Hire staff open a golf trolley's battery bay many times a day, by hand and without tools, and this part closes it against rain and spray. With the floor under the middle of the rear axle as datum, the bay's opening is 246 mm wide, runs from 4 mm ahead of the axle round the tail, and reaches from 119 mm high at the tail (154 beside the axle) up to about 255; the neighbouring shells want an even seam of about half a millimetre. Inside, two steel tabs 20 mm wide face backwards 104 mm behind the axle, 68 to either side and 200 high, and the battery's thumb screw reaches 106 mm back at 182 to 186 high; 1,200 covers are needed a year.

Steel tabs already face the opening, so magnets can hold the cover: nothing to turn, wear or lose. Two discs of 15 x 3 mm are glued into round bosses whose ends meet the tabs. Each boss is 18 mm across and cored out at 14 mm behind its magnet, which leaves a ledge about 0.6 mm wide to seat it and avoids a solid lump. The ring that remains is about 2.4 mm thick where it joins the wall; that is two thirds of the wall, and the most it should be. A boss of 19 mm with a core of 13 would seat the magnet on a wider ledge, but its ring of about 3.4 mm would sink the outer face. Where a groove crosses each boss the wall is only 1.6 mm, so a slight sink can still show on the floor of those two grooves.

The cover is one curved shell wrapped round the tail, injection moulded in ASA, coloured through so that scratches don't show bare plastic. Its rear face leans back towards the top and passes about 6 mm behind the thumb screw.

The cover lies flush with its neighbours, and the seams are far too narrow for a finger, so a plain lower edge would give no hold to pull it off its magnets. A lip 160 mm wide and 3 mm thick therefore follows the middle of that edge and hangs 20 mm down, stepped back to stand about 3 mm behind the shell below. That shell falls away forwards, which leaves fingertips about 18 mm of room at the lip's end. The fork of the anti-tip wheel, 40 mm wide, lies only about 14 mm under the lip's middle, too close for a hand, but 60 mm of lip stays free to either side of it.

The wall is 3.6 mm. Nine upright grooves, 2 mm deep, run down the outside, and the wall is thick enough to leave 1.6 mm under them, or 1.4 mm where two of them cross the cores behind the magnets.

The part in CadQuery (millimetres):

```python
"""Rear cover."""

import math
import cadquery as cq

SIDES = (1, -1)  # right, left
WALL = 3  # mouldings
SEAM = 0.4  # between covers
BRIDGE_REAR = -104
CREASE_Z, COVER_FRONT, LEDGE_Z, WAIST_Z = 254, 4, 119, 154
COVER = [  # z, half outline
    (112, [(58, -110, 60), (107, -90, 40), (121, -42, 90), (123, 40)]),
    (122, [(58, -110, 60), (107, -90, 40), (121, -42, 90), (123, 40)]),
    (136, [(60, -103, 60), (107, -86, 40), (121, -42, 90), (123, 40)]),
    (262, [(66, -138, 60), (107, -116, 40), (120, -62, 90), (122, 40)]),
]
GROOVES, GROOVE_Z = (-99, -72, -48, -24, 0, 24, 48, 72, 99), (143, 246)
MAGNET_AT, MAGNET_D = (68, 200), 15
LIP = (160, 20, 1)  # the hold for fingers: wide, down from the lower edge, and stepped back from it


def tan(a):
    return math.tan(math.radians(a))


def both(half):
    """Corners on the right, and their mirror images on the way back."""
    return [*half, *[(-c[0], *c[1:]) for c in reversed(half) if c[0]]]


def outline(corners, inset=0, plane="XY", offset=0):
    """A closed line through corners (a, b, radius), moved in by inset."""
    points, n = [cq.Vector(*c[:2]) for c in corners], len(corners)
    turn = math.copysign(1, sum(points[i - 1].cross(points[i]).z for i in range(n)))
    ways = [(points[(i + 1) % n] - points[i]).normalized() for i in range(n)]
    moved, backs = [], []
    for i, corner in enumerate(corners):
        a, b, r = ways[i - 1], ways[i], corner[2] if len(corner) > 2 else 0
        bend = math.atan2(a.cross(b).z, a.dot(b)) * turn
        moved.append(points[i] + cq.Vector(-a.y - b.y, a.x + b.x) * (turn * inset / (1 + a.dot(b))))
        slope = math.tan(bend / 2)
        backs.append(max(r * abs(slope) - inset * slope, 0.4 * abs(slope)) if r else 0)
    room = [min(1, 0.96 * (moved[(i + 1) % n] - moved[i]).Length / (backs[i] + backs[(i + 1) % n] + 1e-9)) for i in range(n)]
    ends, edges = [], []
    for i, p in enumerate(moved):
        back = backs[i] * min(room[i - 1], room[i])
        ends.append((p + (moved[i - 1] - p).normalized() * back, p + (moved[(i + 1) % n] - p).normalized() * back))
    for i, (a, b) in enumerate(ends):
        if backs[i]:
            edges.append(cq.Edge.makeTangentArc(a, moved[i] - a, b))
        edges.append(cq.Edge.makeLine(b, ends[(i + 1) % n][0]))
    at = cq.Workplane(plane).workplane(offset=offset).plane
    return cq.Wire.assembleEdges(edges).moved(cq.Location(at))


def slab(corners, z0, z1, inset=0, plane="XY"):
    """An outline drawn from z0 to z1 off a plane."""
    return cq.Workplane(plane).add(outline(corners, inset, plane, z0)).toPending().extrude(z1 - z0)


def loft(wires):
    return cq.Workplane(obj=cq.Solid.makeLoft(wires, True))


def rod(a, b, d, draft=0):
    """A round from a to b, d across at a. It narrows by draft degrees."""
    a, b = cq.Vector(*a), cq.Vector(*b)
    way = b - a
    length = way.Length
    if draft:
        solid = cq.Solid.makeCone(d / 2, d / 2 - length * tan(draft), length, a, way)
    else:
        solid = cq.Solid.makeCylinder(d / 2, length, a, way)
    return cq.Workplane(obj=solid)


COVER_FOOT = [(-130, LEDGE_Z), (-62, LEDGE_Z + 1, 20), (-28, WAIST_Z, 10)]


def cover_form(inset=0):
    return loft([outline(both(c), inset, offset=z) for z, c in COVER])


def cover_zone():
    side_view = [*COVER_FOOT, (COVER_FRONT, WAIST_Z + 0.5), (COVER_FRONT - 2, CREASE_Z, 6), (-200, CREASE_Z + 5), (-200, LEDGE_Z - 1)]
    return slab(side_view, -200, 200, SEAM, "YZ")


def finger_lip():
    """It hangs from the middle of the lower edge, behind the shell below. Inside the cover it is cut away with the rest."""
    w, drop, step = LIP
    low, top = LEDGE_Z - drop, LEDGE_Z + 1 + WALL
    outside, room = (slab(both(COVER[0][1]), low - 1, top + 1, -d) for d in (step + WALL, step))
    corners = both([(w / 2, top), (w / 2, low, 8)])
    rear_view = loft([outline(corners, 0, "XZ", 90), outline(corners, 40 * tan(1), "XZ", 130)])
    return outside.intersect(rear_view).cut(room.cut(cover_zone()))


x, z = MAGNET_AT
cover = cover_form().intersect(cover_zone()).union(finger_lip()).cut(cover_form(WALL + 0.6))

groove_floor = cover_form(2)
for at in GROOVES:
    groove = (
        cq.Workplane("XY")
        .box(6.5 if abs(at) < 90 else 8, 80, GROOVE_Z[1] - GROOVE_Z[0])
        .edges("|Y")
        .fillet(2.5)
        .translate((at, -110, sum(GROOVE_Z) / 2))
    )
    cover = cover.cut(groove.cut(groove_floor))

for s in SIDES:
    boss = rod((s * x, BRIDGE_REAR - 0.1, z), (s * x, -140, z), MAGNET_D + 3, -1)
    cover = cover.union(boss.intersect(groove_floor))
for s in SIDES:
    seat = rod((s * x, BRIDGE_REAR, z), (s * x, BRIDGE_REAR - 3.1, z), MAGNET_D + 0.2)
    core = rod((s * x, BRIDGE_REAR, z), (s * x, -140, z), MAGNET_D - 1, 1)
    cover = cover.cut(seat).cut(core.intersect(cover_form(WALL + 0.4)))

result = cover
```
